- Seals the flat joints under a motor's two cable receptacles against water and oil, to IP67. Each motor has three such joints, so 90,000 are needed a year.
- Datum: the joint's centre. Four M3 screws stand on a 29.4 mm square.
- Round each screw is a metal collar, 5 mm across, that holds the faces 1.6 mm apart.
- The faces: a receptacle flange 38 mm square, a block 38.4 mm square at its foot and 37.8 mm at its top, or a wider flat pad.
- The openings that leads pass through are 33 mm square in the block, narrowing to 31.5 mm at its top, and 35 mm in the encoder's cover. Both leave metal round the screws in their corners: at least 9.6 mm across in the block, but 7 mm in the cover.
- The receptacle's 25.4 mm tail reaches through the joint.
- One shape should serve all three places, at up to about 100 °C.

The collars decide the squeeze, so the thickness follows from them: 2 mm sheet pressed to 1.6 mm is squeezed by 20 %, however hard the screws are tightened. Nitrile sheet resists oil, though 100 °C is near its limit. A flat shape in these numbers is cut on a steel-rule die.

The outside is 39 mm square, so it covers the block's edge by 0.3 mm all round even if it lies slightly askew. The opening is 33 mm square, as in the block, which leaves the leads and the receptacle's tail free. Under the 38 mm flange the sealing band is 2.4 mm wide on the block's top, and 1.5 mm along the sides of the cover's 35 mm opening.

The opening's corners bulge inward round the screws, so 2.2 mm of rubber surrounds each hole. In the cover only 0.9 mm of it is squeezed on the hole's inner side, because the metal there is 7 mm across. That is the seal's narrowest place, and it alone stops water that creeps in past a screw. The cover's metal round the screws should be made 9.6 mm across, as in the block, to back the full 2.2 mm. The holes are 5.2 mm and slip over the collars with 0.1 mm to spare.

CAD program (CadQuery, mm):

```python
"""Gasket."""

import math
import cadquery as cq

SHELL_HOLES = 29.4
WAY_W, WAY_BOSS_R, WAY_R = 33, 4.8, 1.5  # the way for the leads through gaskets and block
GASKET_W = 39
GASKET_T = 2
GASKET_HOLE = 5.2

SHELL_SCREWS_R = SHELL_HOLES / math.sqrt(2)

bosses = (
    cq.Workplane("XY")
    .polarArray(SHELL_SCREWS_R, 45, 360, 4)
    .circle(WAY_BOSS_R)
    .extrude(GASKET_T)
)

lead_way = (
    cq.Workplane("XY")
    .rect(WAY_W, WAY_W)
    .extrude(GASKET_T)
    .cut(bosses)
    .edges("|Z")
    .fillet(WAY_R)
)

gasket = (
    cq.Workplane("XY")
    .rect(GASKET_W, GASKET_W)
    .extrude(GASKET_T)
    .edges("|Z")
    .fillet((GASKET_W - SHELL_HOLES) / 2)
    .faces(">Z")
    .workplane()
    .polarArray(SHELL_SCREWS_R, 45, 360, 4)
    .hole(GASKET_HOLE)
    .cut(lead_way)
)

result = gasket
```
